When a driverless vehicle docks, a charger shoe presses on this contact and feeds 235 A at 96 V for three hours. The shoe is 100 mm wide and 24 mm high, pushes with 200 N, and may land 40 mm to either side of the contact's middle and 10 mm above or below it. The contact sits 18 mm deep in an insulating block and must stand at least 5 mm proud; a second one lies 64 mm above it, with at least 15 mm of gap between them. From behind, on its long centreline, come M8 screws at 60 mm to each side, reaching 9 mm in, and at the middle one that holds the cable lug, reaching 12 mm in. The air is dusty, and 24 are made a year.

The shoe's travel sets the face. It needs 100 + 2 x 40 = 180 mm of width and 24 + 2 x 10 = 44 mm of height. The bar is 200 x 44 mm with 10 mm corner radii, so even at the extremes the whole shoe lies on copper. The next bar is then 20 mm away.

It is 25 mm thick: 18 in the block and 7 proud. All three threads are blind, from behind, and 16 mm deep. The tap drill's point stops about 3 mm under the face, which stays unbroken for the shoe.

Copper of this section has far more area than 235 A needs, 0.2 A/mm² lengthwise. Heat arises mainly where the shoe touches, so the bar is silver plated, 10 µm thick, to keep that resistance low.

It is milled from flat bar, the simplest way at 24 a year.

The part in FreeCAD (millimetres):

```python
"""Charging bar."""

import math
import FreeCAD as App
import Part
from FreeCAD import Vector

bar_size = (200, 44)
bar_t = 25
bar_r = 10
bar_screw_x = 60
coarse = {3: 0.5, 4: 0.7, 5: 0.8, 6: 1, 8: 1.25, 10: 1.5, 12: 1.75, 16: 2, 20: 2.5}
tap_drill = {3: 2.5, 4: 3.3, 5: 4.2, 6: 5, 8: 6.8, 10: 8.5, 12: 10.2, 16: 14, 20: 17.5}


def drill_depth(d, depth):
    return depth + 3 * coarse[d]


def tapped(body, points, d, depth):
    """Blind threads, each going up from z = 0, with the tap drill's run-out and point."""
    core, floor = tap_drill[d] / 2, drill_depth(d, depth)
    half = [(0, 0), (0, floor + core / math.tan(math.radians(59))), (core, floor), (core, depth), (d / 2, depth), (d / 2, 0), (0, 0)]
    profile = Part.Face(Part.makePolygon([Vector(x, 0, z) for x, z in half]))
    hole = profile.revolve(Vector(0, 0, 0), Vector(0, 0, 1), 360)
    for u, v in points:
        body = body.cut(hole.translated(Vector(u, v, 0)))
    return body


bar_screws = [(-bar_screw_x, 0), (bar_screw_x, 0)]
bar_thread = 16

bar = Part.makeBox(*bar_size, bar_t, Vector(-bar_size[0] / 2, -bar_size[1] / 2, 0))
bar = bar.makeFillet(bar_r, [e for e in bar.Edges if e.BoundBox.ZLength > bar_t / 2])
bar = tapped(bar, [*bar_screws, (0, 0)], 8, bar_thread)

result = bar
Part.show(result)
```
